- A three-core lead leaves a small plastic case here. This part keeps it from chafing, sharp bends and tugs, and closes the gap round it.
- Lead: three cores of 1.3 mm side by side, 3.9 × 1.3 in all.
- Datum: outer face of the case's end wall, on the lead's axis.
- The wall's inner face is 1.5 mm behind the datum. Its opening is 5.4 wide and 2.6 high, open on one long side until a second moulding shuts it.
- A circuit board's edge stands 2.65 mm behind the datum.
- Outside, it may stand out 6 mm.
- The lead is flexed and pulled by hand when the case is fitted.
- Yearly need: 100,000.

The opening closes only at final assembly, so the part can drop in sideways and needs no forcing through a hole. That allows a shoulder on each side of the wall: a 7.4 × 4.2 mm flange outside and a 7.0 × 3.4 mm keeper inside. The keeper is 0.8 mm thick and ends 0.3 mm short of the board.

Between them the neck is 5.7 × 2.9 mm, 0.15 mm a side larger than the opening. Shutting the case squeezes about a fifth of the neck's 0.8 mm wall onto the lead, which holds it against a tug.

Outside, a nose 3.4 mm long tapers from 6.2 × 3.3 to 5.3 × 2.5 mm. It grows softer toward its tip and spreads the bend. The whole stands out 4.8 mm.

TPE is soft enough to clamp and moulds quickly. A slide forms the 3.9 × 1.3 mm slot.

The model, in build123d:

```python
"""Grommet. Its origin lies on the case's end wall; the nose points to -y."""

from build123d import *

LOWER_SEAM = 5.6
EDGE_R = 0.2
LIP_IN = 0.8
LIP_T = 0.7
RIM = LIP_IN + LIP_T
LEAD_Z, CORE_D = 4.3, 1.3
FLANGE_W, FLANGE_H, FLANGE_T, FLANGE_R = 7.4, 4.2, 1.4, 0.5
NOSE_ROOT, NOSE_TIP, NOSE_L = (6.2, 3.3, 1.1), (5.3, 2.5, 1.0), 3.4
NOTCH_W, KEEPER_W, KEEPER_H, KEEPER_T = 5.4, 7.0, 3.4, 0.8
NOTCH_H = 2 * (LOWER_SEAM - LEAD_Z)
SQUEEZE = 0.15  # a side, a fifth of the neck's wall: the shut case clamps the neck on the lead


def lead_slot():
    with BuildSketch() as slot:
        SlotOverall(3 * CORE_D, CORE_D)
    return slot.sketch


neck = RIM + 0.05
with BuildPart() as grommet:
    with BuildSketch(Plane.XZ):
        RectangleRounded(FLANGE_W, FLANGE_H, FLANGE_R)
    extrude(amount=FLANGE_T)
    fillet(grommet.faces().sort_by(Axis.Y)[0].edges(), EDGE_R)
    with BuildSketch(Plane.XZ.offset(FLANGE_T)):
        RectangleRounded(*NOSE_ROOT)
    with BuildSketch(Plane.XZ.offset(FLANGE_T + NOSE_L)):
        RectangleRounded(*NOSE_TIP)
    loft(ruled=True)
    with BuildSketch(Plane.XZ):
        RectangleRounded(NOTCH_W + 2 * SQUEEZE, NOTCH_H + 2 * SQUEEZE, EDGE_R)
    extrude(amount=-neck)
    with BuildSketch(Plane.XZ.offset(-neck)):
        RectangleRounded(KEEPER_W, KEEPER_H, FLANGE_R)
    extrude(amount=-KEEPER_T)
    with BuildSketch(Plane.XZ):
        add(lead_slot())
    extrude(amount=FLANGE_T + NOSE_L, both=True, mode=Mode.SUBTRACT)

result = grommet.part
```
